The nose camera of a quadcopter tilts by hand between two side pieces and must then stay put; this is the left one, 1,500 a year. Its support is a round post, 4 mm across and 26 mm long, between two flat plates. From the post's foot, with x outward and y aft, the plates' front edges lie at y = −3.2, and the tilt axis runs along x at y = −7.5, z = 14.3. The camera's side lies at x = −2.3, with an M2 thread 4.5 mm deep, and a hood's 0.9 mm ear lies against it. The hood turns with the camera; its flared rim reaches 16.6 mm from the axis and out to x = −0.3. This piece must stop the rim at level and at 35 degrees up. It should take knocks in crashes, damp vibration, and come off without tools once its screw is out.

A soft piece can grip the post, cushion the camera and stop the hood all at once. I choose TPU of 95 Shore A, injection moulded with 1 degree of draft.

The bore is 3.8 mm on the 4 mm post, and the cheek is 26.2 mm tall in a 26 mm gap, so it is squeezed both ways and resists turning. The bore breaks through the inner face, where its wall would be a mere skin; the 3.3 mm opening lets the cheek snap on from the side.

One M2 screw is both pivot and clamp. Its head sits in an oblong recess, with 1.9 mm of TPU between it and the hood's ear. A 6 mm screw then reaches 3.2 mm into the camera.

A curved relief, 1.4 mm deep and 17 mm in radius, clears the hood's rim. It spans 74 degrees, and its two ends are the tilt stops.

The part in CadQuery (millimetres):

```python
"""Left cheek."""

import math
import cadquery as cq

M2_CLEAR = 2.2
SQUEEZE, DRAFT = 0.2, 1  # how far a soft piece is squeezed where it grips; the draft of mouldings
PLATE_T = 2
CHIN_H = 8
LONG_STANDOFF = 26
STANDOFF_D = 4
Z_FLOOR = CHIN_H + PLATE_T
NOSE_POST = cq.Vector(11.8, -72, 0)
PIVOT = cq.Vector(0, -79.5, 24.3)
CAMERA_W = 19
EAR_T = 0.9
CHEEK_H = LONG_STANDOFF + SQUEEZE
CHEEK_PROFILE = [(3.3, 0, 0), (3.3, CHEEK_H, 0), (-3.6, CHEEK_H, 0), (-11, 27.8, 4), (-16.5, 19.5, 20), (-20.8, 9.5, 3), (-12.5, 0, 5)]
CHEEK_OUT, CHEEK_NOSE_OUT, CHEEK_EDGE = 3.1, 1.3, 0.6
CHEEK_SLIT = 3.3
RECESS, RECESS_X = (6.4, 4.6), 12.3
HOOD_RELIEF, HOOD_RELIEF_ARC = [(9, 9.4), (10.6, 11.8), (17, 11.8), (17, 9.4)], (-22, 52)  # radius, and x from the camera's middle, as in RECESS_X; its ends stop the tilt


def rounded(workplane, corners):
    """A polygon with a radius of its own at each corner."""
    points, bends = [cq.Vector(c[0], c[1], 0) for c in corners], []
    for k, (corner, (_, _, radius)) in enumerate(zip(points, corners)):
        back, on = (points[k - 1] - corner).normalized(), (points[(k + 1) % len(points)] - corner).normalized()
        half = back.getAngle(on) / 2
        leg, crest = radius / math.tan(half), radius / math.sin(half) - radius
        bends.append((corner + back * leg, corner + (back + on).normalized() * crest, corner + on * leg))
    outline = workplane.moveTo(bends[-1][2].x, bends[-1][2].y)
    for (start, crest, end), (_, _, radius) in zip(bends, corners):
        outline = outline.lineTo(start.x, start.y)
        if radius:
            outline = outline.threePointArc((crest.x, crest.y), (end.x, end.y))
    return outline.close()


CHEEK_INNER, CHEEK_PIVOT = CAMERA_W / 2 + EAR_T - NOSE_POST.x, PIVOT - NOSE_POST - cq.Vector(0, 0, Z_FLOOR)


def cheek_blank():
    """The left cheek's outside."""
    back, nose = CHEEK_PROFILE[0][0], min(c[0] for c in CHEEK_PROFILE)
    inside = cq.Workplane("YZ", origin=(CHEEK_INNER, 0, 0))

    # the brow's slope runs on down to behind the back, and a block fills up the flat top
    top, brow = CHEEK_PROFILE[2], CHEEK_PROFILE[3]
    behind = (2 * top[0] - brow[0], 2 * top[1] - brow[1], 0)
    face = rounded(inside, [(behind[0], 0, 0), behind, *CHEEK_PROFILE[3:]]).extrude(2 * CHEEK_OUT, taper=DRAFT)
    block = (
        cq.Workplane("YZ", origin=(CHEEK_INNER, 0, 0))
        .center(0, 0.75 * CHEEK_H)
        .rect(14, CHEEK_H / 2)
        .extrude(2 * CHEEK_OUT, taper=DRAFT)
    )

    # the plan trims the back and the outside
    lean = (CHEEK_OUT - CHEEK_INNER) * math.tan(math.radians(DRAFT))
    plan = [(CHEEK_INNER, back, 0), (CHEEK_INNER, nose, 0), (CHEEK_NOSE_OUT, nose, 0), (CHEEK_OUT, -back, 10), (CHEEK_OUT, back - lean, 3)]
    cheek = face.union(block).intersect(rounded(cq.Workplane("XY"), plan).extrude(2 * LONG_STANDOFF, both=True))

    cheek = (
        cheek.faces()
        .filter(lambda f: f.normalAt().x > 0.5 and abs(f.normalAt().z) < 0.001)
        .edges("not |Z")
        .chamfer(CHEEK_EDGE)
    )
    recess = (
        cq.Workplane("YZ", origin=(RECESS_X - NOSE_POST.x, 0, 0))
        .center(CHEEK_PIVOT.y + (RECESS[0] - RECESS[1]) / 2, CHEEK_PIVOT.z)
        .slot2D(*RECESS)
        .extrude(2 * CHEEK_OUT)
    )
    return cheek.cut(recess)


def cheek_hollows():
    """The pivot's hole, the relief for the hood, and the bore that grips the standoff; that is open toward the camera, where its wall would be a mere skin."""
    start = math.radians(HOOD_RELIEF_ARC[0])
    relief = (
        cq.Workplane(cq.Plane(CHEEK_PIVOT, (0, -math.cos(start), math.sin(start)), (0, math.sin(start), math.cos(start))))
        .polyline(HOOD_RELIEF)
        .close()
        .revolve(HOOD_RELIEF_ARC[1] - HOOD_RELIEF_ARC[0], (0, 0, 0), (0, -1, 0))
    )
    hole = cq.Workplane("YZ", origin=CHEEK_PIVOT.toTuple()).circle(M2_CLEAR / 2).extrude(RECESS_X)
    bore = cq.Workplane("XY").circle((STANDOFF_D - SQUEEZE) / 2).extrude(2 * LONG_STANDOFF, both=True)
    slit = cq.Workplane("XY").center(-STANDOFF_D / 2, 0).rect(STANDOFF_D, CHEEK_SLIT).extrude(2 * LONG_STANDOFF, both=True)
    return relief, hole, bore.union(slit)


cheek = cheek_blank()
for hollow in cheek_hollows():
    cheek = cheek.cut(hollow)

result = cheek
```
